We need a base for the glass tank of a laboratory vacuum manifold. It keeps the tank from sliding on the bench, and stores a spare rack plate of 196 x 54 x 8 mm out of the way underneath.

Take the centre of the tank's underside as datum. The tank is 227.3 x 80.3 mm there, with corners of 1.7 mm radius, and leans outward 1 degree on every side. It bears only on two flat strips along its length, from 32.8 to 40.2 mm either side of the centre line. Pressed glass scatters, so leave about 1 mm all round. It must lift straight out.

The load is about 4 kg, plus 30 N when someone pushes in a cartridge. Methanol, acetonitrile and hexane get spilled. The lid above measures 266 x 114 mm, and the base shouldn't stick out beyond it. 500 a year.

The tray has to locate a heavy tank loosely, resist solvents and leave a slot beneath. PP does the second. At 500 a year I mill it from 25 mm plate, underside first, and pay for no large mould.

The block is 262 x 94 x 24 mm, inside the lid's outline. The pocket is 231 x 83 mm and 9 deep. That leaves about 1.2 mm at each long side, 1.7 at each end and 0.9 at the corners, measured near the pocket's mouth, where the leaning glass is widest. Its corners have a 4.5 mm radius, so an ordinary cutter reaches them, and a 1 mm chamfer leads the tank in.

Underneath, a channel 64 mm wide and 9 high runs the whole length. The spare plate slides in with 1 mm above it. The channel leaves two rails 15 mm wide, which lie directly under the strips that carry the tank, so the 6 mm floor between them isn't bent by its weight.

The part in build123d (millimetres):

```python
"""Tray. The origin is the centre of its underside; the brief's datum, the centre of the tank's underside, is at z = 15."""

from build123d import *

TRAY_L, TRAY_W, TRAY_H, TRAY_R, TRAY_EDGE = 262, 94, 24, 4, 2
CHANNEL_W, CHANNEL_H = 64, 9
POCKET_L, POCKET_W, POCKET_R = 231, 83, 4.5  # room for the pressing's scatter
POCKET_DEPTH, POCKET_EDGE = 9, 1
UP = (Align.CENTER, Align.CENTER, Align.MIN)

with BuildPart() as tray:
    with BuildSketch():
        RectangleRounded(TRAY_L, TRAY_W, TRAY_R)
    extrude(amount=TRAY_H)
    fillet(tray.edges().group_by(Axis.Z)[-1], TRAY_EDGE)
    with BuildSketch(Plane.XY.offset(TRAY_H)):
        RectangleRounded(POCKET_L, POCKET_W, POCKET_R)
    extrude(amount=-POCKET_DEPTH, mode=Mode.SUBTRACT)
    chamfer(tray.faces().sort_by(Axis.Z)[-1].inner_wires()[0].edges(), POCKET_EDGE)
    Box(TRAY_L, CHANNEL_W, CHANNEL_H, align=UP, mode=Mode.SUBTRACT)

result = tray.part
```
